This plate closes the head box of a crawler's camera lift and carries the eye by which the whole machine is hoisted. Datum: middle of its lower front edge; y to the tail, z up.

The box below is 122 wide and 93 long. Its O-ring runs on a 106 x 77 rectangle centred at y = 46.5, and it has M4 threads at x = 0 and ±48, y = 4.5 and 88.5. Inside is air at 1 bar.

A side plate lies against each flank, 122 apart, with its upper edge at z = 12. Its M4 screws come in at y = 15, 50, 85, 185 and 208, all at z = 6. The side plates end at y = 224.

The M10 eye stands at y = 137 and pulls up with 900 N. An M5 accessory stud stands at y = 42. The lift carries this plate, so keep it light. Outdoors, wet; 40 a year.

The plate is lid and hoisting beam in one. I mill it from 12 mm 6061-T6, 122 x 214 mm, which gives the flank screws enough depth and needs no tooling.

Behind the box only the eye needs metal. Two side windows from y = 93 to 174 leave a neck 50 mm wide and save about 0.19 kg. Taken as a simple beam over 81 mm, the neck bends with 900 × 81 / 4 = 18 N m. Across the M10 hole that is 19 MPa. The tail strip takes up to 490 N across 122 mm: 15 N m, or about 38 MPa where its pocket thins it.

Pockets 8 mm deep lighten the underside. The two over the box lie inside the O-ring's line, so the sealing face stays whole. Their 4 mm floors carry 1 bar easily, and a rib between them holds the M5 thread. The tail pocket opens downward and can't hold water.

The M4 heads sit in seats that open to the edge and drain. Only the one at the neck's root is a closed counterbore.

The part in CadQuery (millimetres):

```python
"""Top plate."""

from math import radians, tan
import cadquery as cq

PITCH = {2.5: 0.45, 3: 0.5, 4: 0.7, 5: 0.8, 6: 1, 8: 1.25, 10: 1.5, 12: 1.5, 20: 1.5, 32: 1.5}
CLEAR = {2.5: 2.9, 3: 3.4, 4: 4.5, 5: 5.5, 6: 6.6, 8: 9}
LID_CHAMFER = 8
EDGE = 4.5
SCALLOP_W = 8
BOX_W = 122
BOX_L = 93
TOP_L = 214
TOP_T = 12
BOX_X = BOX_W / 2
TOP_SCREWS = [(x, y) for y in (EDGE, BOX_L - EDGE) for x in (-48, 0, 48)]
TOP_SIDE_SCREWS = [(y, TOP_T / 2) for y in (15, 50, 85, 185, 208)]
WINDOW_Y = (BOX_L, 174)
WINDOW_X = 25
EYE_Y = 137
WING_Y = 42
TOP_SEAT, TOP_POCKET, TOP_POCKET_AT = 4, (42, 66, 8), (28, 47)  # pockets
TAIL_POCKET, TAIL_POCKET_Y = (98, 27), 194
SIDES = (1, -1)


def tap(size, depth):
    """Blind threads; the tap drill goes on for two pitches and ends in its point."""
    core, end = size - PITCH[size], depth + 2 * PITCH[size]
    return (
        cq.Workplane("XZ")
        .polyline([
            (0, 0),
            (size / 2, 0),
            (size / 2, -depth),
            (core / 2, -depth),
            (core / 2, -end),
            (0, -end - core / 2 / tan(radians(70))),
        ])
        .close()
        .revolve(360, (0, 0, 0), (0, 1, 0))
    )


def rounded(width, length, radius, height):
    return (
        cq.Workplane("XY")
        .box(width, length, height, centered=(True, True, False))
        .edges("|Z")
        .fillet(radius)
    )


plate = (
    cq.Workplane("XY")
    .box(BOX_W, TOP_L, TOP_T, centered=(True, False, False))
    .faces(">Z")
    .edges("<Y")
    .chamfer(LID_CHAMFER)
)

window = rounded(BOX_W, WINDOW_Y[1] - WINDOW_Y[0], 8.5, TOP_T)
pocket = rounded(*TOP_POCKET[:2], 9, TOP_POCKET[2])
for s in SIDES:
    plate = plate.cut(window.translate((s * (WINDOW_X + BOX_X), sum(WINDOW_Y) / 2, 0)))
    plate = plate.cut(pocket.translate((s * TOP_POCKET_AT[0], TOP_POCKET_AT[1], 0)))
plate = plate.cut(rounded(*TAIL_POCKET, 9, TOP_POCKET[2]).translate((0, TAIL_POCKET_Y, 0)))

# Screw seats that are open to the nearest edge
seats = (
    cq.Workplane("XY", origin=(0, 0, TOP_SEAT))
    .pushPoints([
        (x, y - 3 if y == EDGE else y + 3)
        for x, y in TOP_SCREWS
        if (x, y) != (0, BOX_L - EDGE)
    ])
    .slot2D(SCALLOP_W + 6, SCALLOP_W, 90)
    .extrude(TOP_T)
)
closed_seat = (
    cq.Workplane("XY", origin=(0, BOX_L - EDGE, TOP_SEAT))
    .circle(SCALLOP_W / 2)
    .extrude(TOP_T)
)
plate = plate.cut(seats).cut(closed_seat)

top = cq.Workplane("XY", origin=(0, 0, TOP_T))
plate = plate.copyWorkplane(top).pushPoints(TOP_SCREWS).hole(CLEAR[4])

for s in SIDES:
    side_tap = tap(4, 6).rotate((0, 0, 0), (0, 1, 0), s * 90)
    for y, z in TOP_SIDE_SCREWS:
        plate = plate.cut(side_tap.translate((s * BOX_X, y, z)))

plate = plate.copyWorkplane(top).pushPoints([(0, EYE_Y)]).hole(10)  # M10 for the DIN 580 eye
plate = plate.cut(tap(5, 7.5).translate((0, WING_Y, TOP_T)))

result = plate
```
